Two identical side members tie a survey drone's body contents to its wing spars; a 3 g landing puts about 45 N on each, and 60 are needed a year. With y aft and z up from the aircraft's datum, spar tubes cross at y 126, z 188 (24 mm) and y 225, z 192 (16 mm), while 3 mm plates bring 20 mm tabs centred at z 135.5 (y -55, 50, 130), z 201.5 (y -115, -40, 30, 180, 255) and z 164.5 (y 255, 315), and an upright one at y -145.5, z 172. The member stands between foam shells up to 105 mm apart, from y -153 to a 4 mm bulkhead whose front face is at y 345 and whose 20 mm slot is centred at z 182; leads and a drain hose must cross it. Tape holds small units on the inner faces: on the left a radio (57 mm long, 30 high, centred at y 96, z 153), a receiver (34 by 20, y 8, z 180) and an airspeed sensor (24 by 20, y 48, z 158), on the right a 12 mm round buzzer (y 60, z 166).

This is a flat piece with many accurate holes, so I laser-cut it from 3 mm plywood. It needs no tooling, and the cut slots then position the plates, which saves the fitters a jig.

The edge follows the inside of the shells, so it glues to them along its length. The spar holes are 0.15 mm over the tubes for epoxy, and the tab slots have 0.2 mm of play. At the back a 20 mm high tab reaches 4 mm beyond y 345 and ends flush with the bulkhead's rear face.

Five windows with 6 mm corners take out weight and let the leads and the hose cross. I keep them clear of the joints: nearly 6 mm of wood remains beside each spar hole, and nearly 4 mm under the upper row of slots. The taped units sit on whole wood between the windows. One piece serves left and right, because it is flat and the same from both faces.

The model, in FreeCAD:

```python
"""Rail, drawn flat: its x is the aircraft's y, its y is the aircraft's z, and its thickness is centred on z = 0."""

import math
import FreeCAD as App
import Part
from FreeCAD import Vector

SPAN = 2100
SEAM_X = 450  # the outer panels come off here
PART_Z = 184  # the body's chord plane, where its two shells meet
WALL = 3.5  # of the foam shells, which are routed from extruded polystyrene
PLY = 3
BODY_ROWS = [
    (0, -277, 347, 62, 70, 32, 76, 70, 30, 14),
    (12, -277, 347, 62, 70, 32, 76, 70, 30, 11),
    (30, -273, 347, 59, 70, 30, 75, 70, 30, 1),
    (55, -259, 347, 51, 72, 24, 72, 72, 28, 0),
    (70, -238, 347, 45, 75, 20, 68, 75, 25, 0),
    (85, -201, 347, 40, 80, 16, 59, 80, 20, 0),
    (100, -149, 347, 37, 85, 13, 46, 85, 14, 0),
    (115, -95, 348, 35, 92, 8, 33, 92, 8, 0),
    (135, -55, 349, 34, 100, 3, 23, 100, 3, 0),
    (165, -34, 354, 33, 110, 1.5, 18, 110, 1.5, 0),
    (250, 0, 383, 31, 138, 1.5, 17, 138, 1.5, 0),
    (350, 41, 418, 29, 168, 1.5, 16, 168, 1.5, 0),
    (SEAM_X, 81, 447, 28, 195, 1.5, 15, 195, 1.5, 0),
]
WINGLET_T = 10
TIP_X = SPAN / 2 - WINGLET_T
TIP_ROW = (TIP_X, 211, 458, 17, 285, 1.5, 9, 285, 1.5, 0)
TIP_NOSE_Z, TIP_TAIL_Z = 203, 219  # dihedral and washout
TAIL_Y = 345
SPAR_D, FRONT_SPAR_D, SPAR_Y, SPAR_TOP = 16, 24, (126, 225), PART_Z + 16
SPAR_Z, FRONT_SPAR_Z = SPAR_TOP - SPAR_D / 2, SPAR_TOP - FRONT_SPAR_D / 2
GLUE = 0.15  # play of a bonded tube
RAIL_X, RAIL_NOSE = 66, -153  # inner faces
FLOOR_Z, DECK_Z, SHELF_Z = 134, SPAR_TOP, 163  # undersides
FLOOR_TABS, DECK_TABS, SHELF_TABS, TAB_L, TAB_PLAY = (-55, 50, 130), (-115, -40, 30, 180, 255), (255, 315), 20, 0.2
FIREWALL_T = 4
FIREWALL_TAB_Z = 182
FORMER_Y, FORMER_TAB_Z = -144, 172  # its back face
ELEVON_X, HINGE_Y = 645, (394, 402)  # the hinge's y at the elevon's root and at the tip
BOTH = (1, -1)


def ease(t):
    t = min(max(t, 0), 1)
    return t * t * (3 - 2 * t)


def row_between(rows, x):
    """The row at x, on curves that pass through the given rows and never overshoot them."""
    rates = [[(v - u) / (b[0] - a[0]) for u, v in zip(a, b)] for a, b in zip(rows, rows[1:])]
    slopes = [rates[0], *([2 * p * q / (p + q) if p * q > 0 else 0 for p, q in zip(a, b)] for a, b in zip(rates, rates[1:])), rates[-1]]
    k = min(sum(x >= r[0] for r in rows[1:]), len(rows) - 2)
    h = rows[k + 1][0] - rows[k][0]
    t = (x - rows[k][0]) / h
    return [(1 + 2 * t) * (1 - t) ** 2 * a + t * (1 - t) ** 2 * h * p + t * t * (3 - 2 * t) * b + t * t * (t - 1) * h * q for a, b, p, q in zip(rows[k], rows[k + 1], slopes[k], slopes[k + 1])]


def row_at(x):
    return row_between(BODY_ROWS if abs(x) <= SEAM_X else [BODY_ROWS[-1], TIP_ROW], abs(x))


def chord_z(x, y):
    out, (_, nose, tail, *_) = max(abs(x) - SEAM_X, 0) / (TIP_X - SEAM_X), row_at(x)
    return PART_Z + out * (TIP_NOSE_Z - PART_Z + (TIP_TAIL_Z - TIP_NOSE_Z) * (y - nose) / (tail - nose))


def nose_curve(y, nose, peak):
    return math.sqrt(max(1 - (max(peak - y, 0) / (peak - nose)) ** 2.2, 0))


def depth(x, y, side):
    """How far the reflexed section stands from its chord, above (side 1) or below (-1)."""
    _, nose, tail, top, crest, tail_top, bottom, keel, tail_bottom, ridge = row_at(x)
    full, peak, end = (top, crest, tail_top) if side > 0 else (bottom, keel, tail_bottom)
    if y < peak:
        return full * nose_curve(y, nose, peak)
    t = (y - peak) / (tail - peak)
    return end + (full - end) * (1 - 2.1 * t**2 + 1.1 * t**3) + ridge * t**4 if side > 0 else end + (full - end) * (1 - t**2.2)


def hinge_y(x):
    return HINGE_Y[0] + (HINGE_Y[1] - HINGE_Y[0]) * (abs(x) - ELEVON_X) / (TIP_X - ELEVON_X)


def room_span(x):
    """The station whose section the room follows (further out where the body's flank is steep), and the room's front and back."""
    station = abs(x) + WALL * ease(abs(x) / 40) * ease((300 - abs(x)) / 100)
    _, nose, tail, *_ = row_at(station)
    return station, nose + 8, hinge_y(x) - 10 if abs(x) >= SEAM_X else tail + 2


def room_z(x, y, side):
    """The inside of a shell. It runs out through the chord and leaves a land to glue along both edges; between the rails it is open to the firewall."""
    station, front, back = room_span(x)
    lips = (depth(station, front, side) - WALL + 2) * math.exp((front - y) / 10)
    lips += max(depth(station, back, side) - WALL + 2, 0) * math.exp((y - back) / 14) * ease((abs(x) - RAIL_X) / 22)
    return chord_z(x, y) + side * (depth(station, y, side) - WALL - lips)


def spread(front, back, count):
    """Places from front to back that crowd toward both ends."""
    return [front + (back - front) * (1 - math.cos(math.pi * (0.04 + 0.86 * k / count)) - (1 - math.cos(0.04 * math.pi))) / (math.cos(0.04 * math.pi) - math.cos(0.9 * math.pi)) for k in range(count + 1)]


def curve(points):
    spline = Part.BSplineCurve()
    spline.interpolate(Points=points, Parameters=[float(k) for k in range(len(points))])
    return spline.toShape()


def band(top, bottom):
    """The outline between two curves."""
    return Part.Wire([curve(top), Part.makeLine(top[-1], bottom[-1]), curve(bottom[::-1]), Part.makeLine(bottom[0], top[0])])


def board_of(outline, thickness=PLY):
    return outline.translated(Vector(0, 0, -thickness / 2)).extrude(Vector(0, 0, thickness))


def room_outline(spots):
    """The room's section along spots (place in the sketch, x, y)."""
    return Part.Face(band(*([Vector(u, room_z(x, y, side), 0) for u, x, y in spots] for side in BOTH)))


def rib_outline(x, ys):
    return room_outline([(y, x, y) for y in spread(*ys, 20)])


def block(y, z, length, height):
    """A block as thick as the board, centred on (y, z)."""
    return Part.makeBox(length, height, PLY, Vector(y - length / 2, z - height / 2, -PLY / 2))


def spar_holes():
    return [
        Part.makeCylinder((diameter + GLUE) / 2, PLY, Vector(y, z, -PLY / 2))
        for y, z, diameter in zip(SPAR_Y, (FRONT_SPAR_Z, SPAR_Z), (FRONT_SPAR_D, SPAR_D))
    ]


RAIL_WINDOWS = [((-132, -22), (146, 193)), ((-14, 28), (144, 166)), ((78, 108), (169, 191)), ((149, 211), (139, 196)), ((243, 299), (171, 196))]  # y and z

rail = board_of(rib_outline(RAIL_X + PLY / 2, (RAIL_NOSE, TAIL_Y)))
rail = rail.fuse(block(TAIL_Y, FIREWALL_TAB_Z, 2 * FIREWALL_T, TAB_L)).removeSplitter()

cuts = spar_holes()
for z, tabs in ((FLOOR_Z, FLOOR_TABS), (DECK_Z, DECK_TABS), (SHELF_Z, SHELF_TABS)):
    for y in tabs:
        cuts.append(block(y, z + PLY / 2, TAB_L + TAB_PLAY, PLY + TAB_PLAY))
cuts.append(block(FORMER_Y - PLY / 2, FORMER_TAB_Z, PLY + TAB_PLAY, TAB_L + TAB_PLAY))
for ys, zs in RAIL_WINDOWS:
    window = block(sum(ys) / 2, sum(zs) / 2, ys[1] - ys[0], zs[1] - zs[0])
    corners = [e for e in window.Edges if e.BoundBox.ZLength > PLY / 2]
    cuts.append(window.makeFillet(6, corners))

result = rail.cut(cuts).removeSplitter()
Part.show(result)
```
